This part is the pressure tube of a floor jack's ram, with an 80 mm piston inside and the oil reservoir around it. Measured from the floor of the valve block's M100 × 2 socket, which is 27 mm deep, the 56 mm long piston travels 192 mm from the floor, with its sealing lip 7 mm from its foot, and a gland nut with a 24 mm long M84 × 2 nose closes the far end; the nut's shoulder stands at 272 mm and must clamp the reservoir, not this part. It holds 700 bar behind the piston, must spill that pressure just before the piston lands on the nut, must let the oil ahead of the piston out to the reservoir, and is screwed in from outside; 400 a year.

Just outside the socket the M100 thread thins the wall to about 97.5 mm across. At 700 bar the hoop stress there is 70 × (48.8² + 40²) / (48.8² − 40²) = 357 MPa, so I take thick 42CrMo4 tube, 100 mm outside, and hone the bore.

The tube is 271 mm long, 1 mm short of the nut's shoulder, so the nut tightens on the reservoir. A recess at the foot takes an 82 × 3 O-ring against the socket's floor.

A 1.5 mm hole 197 mm from the foot is the spill. The lip reaches its edge after about 189 mm of travel, 3 mm before the piston lands. Four 8 mm holes near the top let the oil ahead of the piston out and take a hook spanner. They open into the relief below the M84 thread, where a cone leads the seal into the bore.

CAD program (CadQuery, mm):

```python
"""Cylinder. M100 x 2 into the block at z = 0, on an O-ring; M84 x 2 for the gland nut."""

from math import cos, radians, sin
import cadquery as cq

STROKE = 192
BORE = 80
CYLINDER_D = 100
PISTON_L = 56
GLAND_L = 24
GLAND_THREAD = 84
PITCH = 2
GLAND_Z = PISTON_L + STROKE + GLAND_L
CYLINDER_L, VENTS, SPILL_D = GLAND_Z - 1, 4, 1.5
SPANNER_D = 8
SEAT_H = 2.3
CUP_Z = 5

SPILL_Z, VENT_Z = STROKE + CUP_Z, CYLINDER_L - GLAND_L - 3


def turned(*corners):
    """A solid about z, from the corners of its half section as (diameter, z)."""
    return (
        cq.Workplane("XZ")
        .polyline([(d / 2, z) for d, z in corners])
        .close()
        .revolve(360, (0, 0), (0, 1))
    )


top, thread = CYLINDER_L, CYLINDER_L - GLAND_L + PITCH
part = turned(
    (BORE, SEAT_H), (BORE + 8, SEAT_H), (BORE + 8, 0), (CYLINDER_D - 3, 0), (CYLINDER_D, 1.5), (CYLINDER_D, top),
    (GLAND_THREAD + 1, top), (GLAND_THREAD + 1, top - PITCH), (GLAND_THREAD, top - PITCH), (GLAND_THREAD, thread), (GLAND_THREAD + 1, thread),
    (GLAND_THREAD + 1, thread - 6), (GLAND_THREAD - PITCH, thread - 6), (BORE, thread - 9),
)
for n in range(VENTS):  # they take a hook spanner, and let the reservoir's oil wet the bore
    angle = radians(360 * (n + 0.5) / VENTS)
    vent = cq.Plane(origin=(0, 0, VENT_Z), normal=(cos(angle), sin(angle), 0))
    part = part.cut(cq.Workplane(vent).circle(SPANNER_D / 2).extrude(CYLINDER_D))

# the cup uncovers it just before the stroke ends
spill = cq.Workplane("YZ", origin=(0, 0, SPILL_Z)).circle(SPILL_D / 2).extrude(CYLINDER_D)

result = part.cut(spill)
```
